The stirring head of a kitchen machine swings by hand through 75° on a ground stainless shaft, 30 mm across. At each end the shaft runs in an aluminium hub, and I need the bearing that goes between them.

The hub's bore is 34.0 mm across and 21 mm deep. It starts at an inner lip and opens into a 44 mm counterbore. A rubber wiper ring of 2.4 mm cord sits against the lip and needs 3 mm of that depth.

The worse-loaded end carries about 100 N radially while the head swings, and about 1,400 N when a cook pulls on against the end stop. A pull of 100 N at the grip, 214 mm from the shaft's axis, then bears on a stop pin only 18.5 mm from the axis: 100 × 214 / 18.5 = 1,160 N. The pin sits 67 mm outboard of the nearer bush, and the bushes are 354 mm apart, which raises the load on that bush further. No thrust reaches this part. Steam and grease are about, and nobody will oil it regularly. Two per machine, 1,000 a year.

A slow hand movement under 100 N is light work: 100 / (30 × 19) = 0.18 MPa on the bore. Against the end stop it is 1,400 / (30 × 19) = 2.5 MPa, with the shaft at rest, and phosphor bronze bears over 10 MPa. A plain bush of phosphor bronze does it and runs well against ground stainless. I turn it from tube, with seat and bore in one chucking so that they are concentric.

The body is 18 mm long, which leaves the 3 mm for the wiper ring. A flange 40 mm across and 2 mm thick stops it at that depth and fits inside the 44 mm counterbore.

The seat is 34.08 mm across, a press fit of 0.08 mm, with a 1 mm lead-in taper. The bore is 30.12 mm before fitting. Pressing can close it by up to the full 0.08 mm, so at least 0.04 mm of running play is left at nominal sizes. Both ends of the bore have a 0.5 mm lead-in for the shaft.

The part in OpenSCAD (millimetres):

```openscad
// Tilt bush.

$fn = 96;

edge = 0.5;  // lead-in on turned ends and bores

shaft_d = 30;
bush_d = 34;
bush_l = 18;
bush_flange = [40, 2];  // diameter, thickness
bush_play = 0.12;

bush_outside = [
    [bush_d / 2 - edge, 0],
    [bush_d / 2 + 0.04, 1],
    [bush_d / 2 + 0.04, bush_l],
    [bush_flange[0] / 2, bush_l],
    [bush_flange[0] / 2, bush_l + bush_flange[1]]
];
bush_inside = bore(shaft_d + bush_play, 0, bush_l + bush_flange[1]);

function bore(d, start, end) = [
    [d / 2 + edge, start],
    [d / 2, start + edge],
    [d / 2, end - edge],
    [d / 2 + edge, end]
];

function reverse(points) = [for (i = [len(points) - 1 : -1 : 0]) points[i]];

// The half section of a turned piece: both profiles as [radius, z], z rising.
module half_section(outside, inside) {
    polygon(concat(outside, reverse(inside)));
}

module bush() {
    rotate_extrude()
        half_section(bush_outside, bush_inside);
}

bush();
```
